Design the body of a rainproof box for a sprayer's motor electronics, 300 a year. It slides in from the front between hull sides 560 mm apart, with 190 mm of height. The datum is the middle of its underside; x runs across, y forward. A 491 x 241 x 6 mm plate inside carries the units, which stand up to 68 mm above it, and passes 205 W through the floor to two heat sinks below. These have screws at x = ±112 ± 66, y = 10 ± 70. Hull bolts, M5, sit at x = ±236, y = ±105. Rear cables enter at x = ±228 and 65 (M25) and 25 (M20). In front are M20 entries at x = ±228 and ±192, 32 mm necks at -112 and -40, and 22 mm necks at 35 and 95. Contents and box weigh about 10 kg; inside pressure reaches 0.01 bar.

Heat decides the floor: it must be thin and flat between plate and heat sinks. I fold the box from one sheet of 1.5 mm DC01, so floor and walls have no seam except at the four corners, which close to 0.2 mm and are welded. At the foot of each corner the bends leave a notch 3.75 mm square and 4.5 mm high; the weld must fill it too, or water gets in.

It measures 500 x 250 x 120 mm. The plate has 3 mm to each wall, and 44 mm remain above the tallest unit for cables. The hull leaves 30 mm on each side.

The floor has twelve 5.5 mm holes, four for the hull bolts and eight for the heat sinks. All front openings lie in one row, 77.5 mm up, which keeps their nuts clear of the plate. The rear entries are 31.5 to 69.5 mm up. Cable holes are 0.4 mm larger than their threads, and the 32 and 22 mm necks get 0.3 mm. All are cut flat by laser before folding.

CAD program (CadQuery, mm):

```python
"""Control box."""

import cadquery as cq

SIDES = (-1, 1)  # left, right
CLEAR = {3: 3.4, 4: 4.5, 5: 5.5, 6: 6.6, 8: 9, 10: 11, 12: 13, 16: 17}  # clearance holes, ISO 273
SKID_RIB_STEP = 112
BOX_W = 500
BOX_L = 250
BOX_H = 120
BOX_T = 1.5
MOUNTING_T = 6
BOX_FLOOR = BOX_T + MOUNTING_T
BOX_BOLTS = [(x, y) for x in (-236, 236) for y in (-105, 105)]
SINK_X = SKID_RIB_STEP
SINK_Y = 10
SINK_HOLES = [(x, y) for x in (-66, 66) for y in (-70, 70)]
SINK_SCREWS = [(s * SINK_X + x, SINK_Y + y) for s in SIDES for x, y in SINK_HOLES]
GLANDS = {"standby": (25, 62), "left motor": (-228, 33), "generator": (65, 24), "right motor": (228, 33)}  # in the rear wall, above the plate
GLAND_D, LARGE_GLAND_D = 20, 25
PANEL_Z = BOX_FLOOR + 70
PANEL_D = 22
BULKHEAD_D = 32
PACK_PLUG_X, MAIN_FUSE_X, ISOLATOR_X, CHARGE_X, LOOM_X, STOP_LEAD_X, COAX_X = -112, -40, 35, 95, -228, (-192, 228), 192  # in the front wall


def channel(plane, width, height, t):
    """A bent U that lies on y = 0 of the plane."""
    x, r = width / 2, 2 * t
    return (
        cq.Workplane(plane)
        .moveTo(r - x, 0)
        .lineTo(x - r, 0)
        .tangentArcPoint((x, r), relative=False)
        .lineTo(x, height)
        .lineTo(x - t, height)
        .lineTo(x - t, r)
        .tangentArcPoint((x - r, t), relative=False)
        .lineTo(r - x, t)
        .tangentArcPoint((t - x, r), relative=False)
        .lineTo(t - x, height)
        .lineTo(-x, height)
        .lineTo(-x, r)
        .tangentArcPoint((r - x, 0), relative=False)
        .close()
    )


def tray(w, l, h, t):
    """Sheet with four walls folded up; above a notch at the bends, the corners close to 0.2 for a weld."""
    part = cq.Workplane("XY")
    for plane, size, run, short in (("XZ", w, l, 0), ("YZ", l, w, t + 0.2)):
        bend = channel(plane, size, h, t).extrude(run / 2 - 2.5 * t, both=True)
        walls = (
            cq.Workplane(plane)
            .pushPoints([(s * (size - t) / 2, (h + 3 * t) / 2) for s in SIDES])
            .rect(t, h - 3 * t)
            .extrude(run / 2 - short, both=True)
        )
        part = part.add(bend.union(walls))
    return part.combine()


REAR_GLANDS = [(x, BOX_FLOOR + z) for x, z in GLANDS.values()]
FRONT_GLANDS = [(x, PANEL_Z) for x in (LOOM_X, *STOP_LEAD_X, COAX_X)]
PANEL_NECKS = {PACK_PLUG_X: BULKHEAD_D, MAIN_FUSE_X: BULKHEAD_D, ISOLATOR_X: PANEL_D, CHARGE_X: PANEL_D}

# Its corners are welded shut before coating; they are drawn open, as folded
box = tray(BOX_W, BOX_L, BOX_H, BOX_T).cut(
    cq.Workplane("XY").pushPoints(BOX_BOLTS + SINK_SCREWS).circle(CLEAR[5] / 2).extrude(BOX_T)
)

rear = cq.Workplane("XZ", origin=(0, -BOX_L / 2, 0))
box = box.cut(rear.pushPoints(REAR_GLANDS[:1]).circle((GLAND_D + 0.4) / 2).extrude(-BOX_T))
box = box.cut(rear.pushPoints(REAR_GLANDS[1:]).circle((LARGE_GLAND_D + 0.4) / 2).extrude(-BOX_T))

front = cq.Workplane("XZ", origin=(0, BOX_L / 2, 0))
box = box.cut(front.pushPoints(FRONT_GLANDS).circle((GLAND_D + 0.4) / 2).extrude(BOX_T))
for x, d in PANEL_NECKS.items():
    box = box.cut(front.pushPoints([(x, PANEL_Z)]).circle((d + 0.3) / 2).extrude(BOX_T))

result = box
```
